Hold a battery pack of 66 × 52 × 16 mm and 125 g on the flat floor of a robot car that students carry about and turn upside down. From the pack's centre, x across and y rearward, M3 threads are ready in the floor at (±42, 5.5). Motor nuts end at y −1.3 and motor shafts begin at y 13.3 on both sides, so anything beyond x ±39, and the screwdriver from above, must stay between them. A 3 mm foam pad, to be pressed to 2 mm, lies on the pack. Wires leave the pack's front face at x −18 and −21 and must stay free. Upside down the load is 1.2 N; allow five times that for knocks. The pack must not slide in any direction. 2,000 are needed each year.

Six newtons is little; the work lies in stopping the pack six ways with two screws. I fold a cross from 1.5 mm 5052-H32, laser cut and anodised.

One arm is a band across the pack, 12 mm wide and centred at y 5.5. It runs from −0.5 to 11.5 and so passes between the motor nuts and the shafts. Its legs stand 0.5 mm off the pack's sides, and its feet reach x ±47 with 3.4 mm holes at ±42.

The other arm is a tongue along the pack, also 12 mm wide. Its ends turn down 11 mm and overlap the pack's front and rear faces by 7.5 mm, again with 0.5 mm of play. At x ±6 the front tab is well clear of the wires.

The underside is 18 mm above the floor: 16 for the pack and 2 for the pressed foam, which takes up the height tolerance and stops rattling.

The model, in FreeCAD:

```python
"""Pack clamp. A band over the pack with a foot at each end, and a tongue whose tabs stop the pack fore and aft."""

import math

import FreeCAD as App
import Part
from FreeCAD import Vector

SHEET, BEND_R = 1.5, 1.5
M3_CLEAR = 3.4
PACK_W = 66
PACK_L = 52
PACK_H = 16
PACK_PLAY = 0.5
FOAM_FITTED = 2
CLAMP_W, CLAMP_BAND_Y, CLAMP_FOOT_X, CLAMP_SCREW_X, CLAMP_TAB = 12, 5.5, 47, 42, 11  # the band passes between the rear motors' nuts and shafts
CLAMP_H = PACK_H + FOAM_FITTED + SHEET
CLAMP_X, CLAMP_Y = (size / 2 + PACK_PLAY + SHEET for size in (PACK_W, PACK_L))
CLAMP_TONGUE_LINE = [(-CLAMP_Y, CLAMP_H - CLAMP_TAB), (-CLAMP_Y, CLAMP_H), (CLAMP_Y, CLAMP_H), (CLAMP_Y, CLAMP_H - CLAMP_TAB)]
BEND_OUT = BEND_R + SHEET
CLAMP_HOLES = [(s * CLAMP_SCREW_X, CLAMP_BAND_Y) for s in (-1, 1)]


def rounded(corners):
    """The face inside square corners, each given as a point and its radius."""
    bends = []
    for i, (p, r) in enumerate(corners):
        u = (corners[i - 1][0] - p).normalize()
        v = (corners[(i + 1) % len(corners)][0] - p).normalize()
        middle = p + (u + v) * (r * (1 - math.sqrt(0.5)))
        bends.append((p + u * r, middle, p + v * r))
    edges = []
    for i, (start, middle, end) in enumerate(bends):
        edges.append(Part.LineSegment(bends[i - 1][2], start).toShape())
        if corners[i][1]:
            edges.append(Part.Arc(start, middle, end).toShape())
    return Part.Face(Part.Wire(edges))


def folded(line):
    """A strip of sheet, CLAMP_W wide about the XY plane, whose outer face follows the line, with the metal on its right."""
    points = [Vector(x, y, -CLAMP_W / 2) for x, y in line]
    ways = [(b - a).normalize() for a, b in zip(points, points[1:])]
    rights = [Vector(way.y, -way.x, 0) for way in ways]
    outer = [(points[0], 0)]
    inner = [(points[0] + rights[0] * SHEET, 0)]
    for p, before, after in zip(points[1:-1], rights, rights[1:]):
        turns_right = before.cross(after).z < 0
        outer.append((p, BEND_OUT if turns_right else BEND_R))
        inner.append((p + (before + after) * SHEET, BEND_R if turns_right else BEND_OUT))
    outer.append((points[-1], 0))
    inner.append((points[-1] + rights[-1] * SHEET, 0))
    return rounded(outer + inner[::-1]).extrude(Vector(0, 0, CLAMP_W))


half = [(CLAMP_X, CLAMP_H), (CLAMP_X, SHEET), (CLAMP_FOOT_X, SHEET)]
band_place = App.Placement(Vector(0, CLAMP_BAND_Y, 0), App.Rotation(Vector(1, 0, 0), 90))
band = folded([(-x, z) for x, z in reversed(half)] + half).transformed(band_place.toMatrix())

# x to y, y to z, z to x
tongue_place = App.Placement(Vector(0, 0, 0), App.Rotation(Vector(1, 1, 1), 120))
tongue = folded(CLAMP_TONGUE_LINE).transformed(tongue_place.toMatrix())

clamp = band.fuse(tongue).removeSplitter()
for x, y in CLAMP_HOLES:
    clamp = clamp.cut(Part.makeCylinder(M3_CLEAR / 2, 2 * SHEET, Vector(x, y, -SHEET)))

result = clamp
Part.show(result)
```
